The rigid front of a C19 mains connector holds three contacts and enters an appliance inlet.

- Datum: the front face's centre, depths rearward, earth below. Inlet recess 29 x 21 mm, 22 mm deep; blades 6 x 2 mm at (±6.5, 4) and (0, -4).
- Each contact has sprung leaves, 4 mm wide, which open to 5.6 mm high from 6 mm deep. Behind them is a channel 4.4 mm high, 17.8 to 23.2 mm deep, spanning x -11.5 to -2.5 (live), 2.5 to 11.5 (neutral), -4 to 5 (earth). Contacts go in from behind, and blades pull on them as they leave.
- A cap, 23.3 x 15.6 mm, closes the rear at 23.3 mm. A barb 1.8 mm wide and 0.4 mm high, above and below, ends 30.9 mm deep.
- A soft body, 33 x 24.5 mm, is moulded round it from 22 mm back and passes on a 60 N cord pull.
- At most two slides in the mould.
- 200,000 a year.

The nose must keep its size and insulate beside warm contacts, so it is PBT with 30% glass, flame retardant. It measures 28 x 20 mm where it leaves the body, half a millimetre a side less than the recess, and 0.5° of draft makes it smaller toward the face.

Behind a 2 mm face with three slots are pockets 6.4 mm high at the rear, so the leaves' tips stay about 0.25 mm clear of the walls with a blade in. At 17.8 mm each pocket widens into a groove for the channel. The step is the ledge that takes the pull.

A flange, 29.6 x 21.6 mm, and a skirt behind it lie inside the soft body. The skirt has two windows, 20 x 4 mm, made by the two slides. The body locks through them, and the cap's barbs catch on the bar behind each. That bar is long so that it bends gently: it lifts 0.23 mm. I expect 0.6% strain, and 0.8% at the worst sizes, near the 0.9% I allow at its weld line.

The part in FreeCAD (millimetres):

```python
"""Connector insert."""

import math
import FreeCAD as App
import Part
from FreeCAD import Vector

FINE_DRAFT = 0.5
PLAY = 0.1
NOSE_W, NOSE_H, NOSE_L, NOSE_R, NOSE_EDGE = 28, 20, 22, 3, 0.6
SLOT_PITCH, SLOT_OFFSET, SLOT_W, EARTH_SLOT_W, SLOT_H, SLOT_LEAD = 13, 8, 6.4, 7.2, 2.6, 0.4
FACE_WALL, LEAF_ROOM, BLADE_ROOM = 2, (6.2, 6.4), (7.8, 3.1)  # the leaves' tips stay clear of the walls with a blade between them
SIDE_CORING, SIDE_CORING_PITCH, MIDDLE_CORING = (4, 6), 18.4, (2.2, 6)
KEY_Y, KEY_L, KEY_H = 23.7, 1.6, 0.8
INSERT_L, SEAT, SEAT_R, SKIRT_WALL = 33.5, (23.5, 15.8), 1.5, 1.4
WINDOW_W = 20
WINDOW_L = 4
WINDOW_Y = 29
CONTACT_T, CONTACT_R, WEB_X, BOX_W, BOX_GAP, BOX_Y, BOX_L = 0.8, 1, -5, 9, 2.8, 17.8, 5.4
CELLS_L = BOX_Y + BOX_L + PLAY
SLOTS = [(-SLOT_PITCH / 2, SLOT_OFFSET / 2), (SLOT_PITCH / 2, SLOT_OFFSET / 2), (0, -SLOT_OFFSET / 2)]  # live, neutral, earth


def drafted(start, end, width, height, radius=0, taper=0, left_only=False):
    """A block along the cable's axis, with its size given at start; a positive taper narrows it toward end."""
    grow = -abs(end - start) * math.tan(math.radians(taper))

    def section(y, offset):
        x, z = width / 2 + offset, height / 2 + offset
        corners = [Vector(-x, y, -z), Vector(x, y, -z), Vector(x, y, z), Vector(-x, y, z)]
        bends = []
        for i, corner in enumerate(corners):
            r = radius + offset if radius and (corner.x < 0 or not left_only) else 0
            back = (corners[i - 1] - corner).normalize() * r
            ahead = (corners[(i + 1) % 4] - corner).normalize() * r
            middle = corner + (back + ahead) * (1 - math.sqrt(0.5))
            bends.append((r, corner + back, middle, corner + ahead))
        edges = []
        for i, (r, first, middle, last) in enumerate(bends):
            if r:
                edges.append(Part.Arc(first, middle, last).toShape())
            edges.append(Part.LineSegment(last, bends[(i + 1) % 4][1]).toShape())
        return Part.Wire(edges)

    return Part.makeLoft([section(start, 0), section(end, grow)], True, True)


def insert_outside():
    """The nose, at its standard size where it leaves the body, a flange that keys it, and a skirt round the crimps."""
    grow = 2 * (KEY_Y - NOSE_L) * math.tan(math.radians(FINE_DRAFT))
    nose = drafted(KEY_Y, 0, NOSE_W + grow, NOSE_H + grow, NOSE_R, FINE_DRAFT)
    front = min(nose.Faces, key=lambda face: face.CenterOfMass.y)
    nose = nose.makeChamfer(NOSE_EDGE, front.Edges)
    flange = drafted(KEY_Y + KEY_L, KEY_Y, NOSE_W + 2 * KEY_H, NOSE_H + 2 * KEY_H, NOSE_R + KEY_H)
    skirt = drafted(
        INSERT_L,
        KEY_Y + KEY_L,
        SEAT[0] + 2 * SKIRT_WALL,
        SEAT[1] + 2 * SKIRT_WALL,
        SEAT_R + SKIRT_WALL,
        -FINE_DRAFT,
    )
    return nose.fuse(flange).fuse(skirt)


def cap_seat():
    return drafted(CELLS_L, INSERT_L, *SEAT, SEAT_R, -FINE_DRAFT)


def insert_rooms():
    """What opens to the rear: the seat of the cap, three pockets, the coring beside them, and a groove that backs each contact's channel."""
    groove = drafted(
        BOX_Y,
        CELLS_L,
        BOX_W + PLAY,
        BOX_GAP + 2 * CONTACT_T + PLAY,
        CONTACT_R + CONTACT_T,
        -FINE_DRAFT,
        left_only=True,
    ).translated(Vector(WEB_X + BOX_W / 2, 0, 0))
    leaf_room = drafted(CELLS_L, FACE_WALL, *LEAF_ROOM, taper=FINE_DRAFT)
    blade_room = drafted(CELLS_L, FACE_WALL, *BLADE_ROOM, taper=FINE_DRAFT)
    side_coring = drafted(CELLS_L, FACE_WALL, *SIDE_CORING, 1, FINE_DRAFT)
    middle_coring = drafted(CELLS_L, FACE_WALL, *MIDDLE_CORING, 0.5, FINE_DRAFT)

    rooms = []
    for x, z in SLOTS:
        place = Vector(x, 0, z)
        turned = groove if x < 0 else groove.rotated(Vector(0, 0, 0), Vector(0, 1, 0), 180)
        rooms += [leaf_room.translated(place), blade_room.translated(place), turned.translated(place)]
    for x in (-SIDE_CORING_PITCH / 2, SIDE_CORING_PITCH / 2):
        rooms.append(side_coring.translated(Vector(x, 0, -SLOT_OFFSET / 2)))
    rooms.append(middle_coring.translated(Vector(0, 0, SLOT_OFFSET / 2)))
    return cap_seat().multiFuse(rooms)


def insert_windows():
    """They catch the cap's barbs, and the body locks through them."""
    window = Part.makeBox(
        WINDOW_W,
        WINDOW_L,
        2 * NOSE_H,
        Vector(-WINDOW_W / 2, WINDOW_Y - WINDOW_L / 2, SEAT[1] / 2),
    )
    return window.fuse(window.mirror(Vector(0, 0, 0), Vector(0, 0, 1)))


connector_insert = insert_outside().cut(insert_rooms()).cut(insert_windows())
for (x, z), w in zip(SLOTS, (SLOT_W, SLOT_W, EARTH_SLOT_W)):
    slot = drafted(FACE_WALL, 0, w, SLOT_H)
    lead = drafted(SLOT_LEAD, 0, w, SLOT_H, taper=-45)
    connector_insert = connector_insert.cut(slot.translated(Vector(x, 0, z))).cut(lead.translated(Vector(x, 0, z)))

result = connector_insert.removeSplitter()
Part.show(result)
```
